- Job: carries a delivery robot's electronics, about 1.5 kg, and brings them all out to the rear in one go for service.
- It lies on a steel plate. Datum: the robot's centre, y rearward.
- Plate features: M4 threads at (±40, -203) and (±98, 198); screw heads of 9.5 mm diameter at x ±84, y -72, 0 and 72; a 5 mm stud that stands proud at (0, -203); castor screw ends at (±60, ±138) and (±60, ±186); air windows 108 x 80 mm centred at y 42 and -68.
- Side walls at x ±96, from y -186 to 186. Both ends are open to hands.
- Power board, M3 holes: (±80, 105), (±40, 207). Control board, M3: (±70, -186), (±70, -140).
- Motor driver, M4: (±69, 7), (±69, 77). Computer, M4: (±66, -103), (±66, -33).
- Needed: 100 a year.

Everything sits on one flat level, so a flat sheet does the job as a drawer. I choose 3 mm aluminium, cut by laser, with the holes for its pressed-in standoffs drilled in a jig. The standoffs keep the underside flat, and it slides on the steel plate. The front edge lies at y -211, but the rear one at y 213, for the sake of the power board's two rear standoffs. An M3 standoff needs 6 mm from centre to edge, or the edge bulges and the grip suffers. These two have just that; with the rear edge at y 211 they would have only 4 mm.

The outline follows the way out. Most of it is 154 mm wide, which leaves about 2 mm to the screw heads on each side. Behind them it widens to 174 mm for the power board, and past the ends of the side walls to 214 mm. There two ears reach the rear threads. With two more screws at the front edge, all four fixings lie at the open ends.

Two 108 x 80 mm windows match those in the plate, so air still rises under the driver and the computer. An 8 mm notch in the front edge lets the sheet slide off the stud to the rear, and eight 8 mm holes keep it clear of the castor screws.

The model, in build123d:

```python
"""Board holder. A drawer that carries both boards, the motor driver and the navigation computer. It slides on the steel plate, between the screw heads at x ±84."""

import math
from build123d import *

AIR_WINDOW = (108, 80)
PILLARS = [(150, -116), (-150, -116), (0, -203)]
CASTOR_X = 84
CASTOR_Y = 162
CASTOR_PITCH = 48
EAR_W = 12
HOLDER_T, HOLDER_Y, HOLDER_HALF, HOLDER_WIDE, HOLDER_EAR, HOLDER_NOTCH = 3, 211, 77, (87, 96), (107, 188), 8
HOLDER_FRONT_SCREW, HOLDER_REAR_SCREW = (40, -203), (98, 198)
HOLDER_REAR = 213  # 6 mm behind the centres of the power board's rear standoffs, so that the edge doesn't bulge
CLINCH_D = 4.2
BOX_CLINCH_D = 7.1
DRIVER_Y = 42
DRIVER = (126, 97, 31)
NAVIGATOR_Y, NAVIGATOR = -68, (120, 100, 36)
BOX_PITCH = 70
BOARD_INSET = 5
POWER_Y, POWER_BOARD, POWER_REAR_HOLES = 156, (170, 112), 40
CONTROL_Y, CONTROL_BOARD = -163, (150, 56)
SIDES = (1, -1)
CLEAR = {3: 3.4, 4: 4.5, 5: 5.5, 6: 6.6}


def both_sides(points):
    return [(side * p[0], *p[1:]) for side in SIDES for p in points]


def grid(x, y, dx, dy):
    return [(x + i * dx / 2, y + j * dy / 2) for i in SIDES for j in SIDES]


def box_holes(y, size):
    return grid(0, y, size[0] + EAR_W, BOX_PITCH)


def board_holes(y, size):
    return grid(0, y, size[0] - 2 * BOARD_INSET, size[1] - 2 * BOARD_INSET)


CASTORS = grid(0, 0, 2 * CASTOR_X, 2 * CASTOR_Y)
CASTOR_SCREWS = [p for x, y in CASTORS for p in grid(x, y, CASTOR_PITCH, CASTOR_PITCH)]
HOLDER_SCREWS = both_sides([HOLDER_FRONT_SCREW, HOLDER_REAR_SCREW])
BOX_SCREWS = box_holes(DRIVER_Y, DRIVER) + box_holes(NAVIGATOR_Y, NAVIGATOR)
CONTROL_HOLES = board_holes(0, CONTROL_BOARD)
POWER_HOLES = [(x if y < 0 else math.copysign(POWER_REAR_HOLES, x), y) for x, y in board_holes(0, POWER_BOARD)]
BOARD_SEATS = [*((x, y + POWER_Y) for x, y in POWER_HOLES), *((x, y + CONTROL_Y) for x, y in CONTROL_HOLES)]


def mirrored(half):
    """The corners of a symmetric outline, from those of its left half."""
    return [*half, *((-x, y) for x, y in half[::-1])]


half = [(HOLDER_HALF, -HOLDER_Y), (HOLDER_HALF, HOLDER_WIDE[1]), HOLDER_WIDE, (HOLDER_WIDE[0], HOLDER_EAR[1]), HOLDER_EAR, (HOLDER_EAR[0], HOLDER_REAR)]
with BuildPart() as holder:
    with BuildSketch() as outline:
        Polygon(*mirrored(half), align=None)
        with Locations((0, DRIVER_Y), (0, NAVIGATOR_Y)):
            Rectangle(*AIR_WINDOW, mode=Mode.SUBTRACT)
        fillet(outline.vertices(), 4)
        with Locations((0, -HOLDER_Y)):  # the notch takes the plate's stud
            SlotCenterToCenter(2 * (HOLDER_Y + PILLARS[2][1]), HOLDER_NOTCH, rotation=90, mode=Mode.SUBTRACT)
        tips = [(x, y) for x, y in CASTOR_SCREWS if abs(x) < HOLDER_HALF]  # clear of the castor screws
        for points, d in ((BOARD_SEATS, CLINCH_D), (BOX_SCREWS, BOX_CLINCH_D), (HOLDER_SCREWS, CLEAR[4]), (tips, HOLDER_NOTCH)):
            with Locations(*points):
                Circle(d / 2, mode=Mode.SUBTRACT)
    extrude(amount=HOLDER_T)

result = holder.part
```
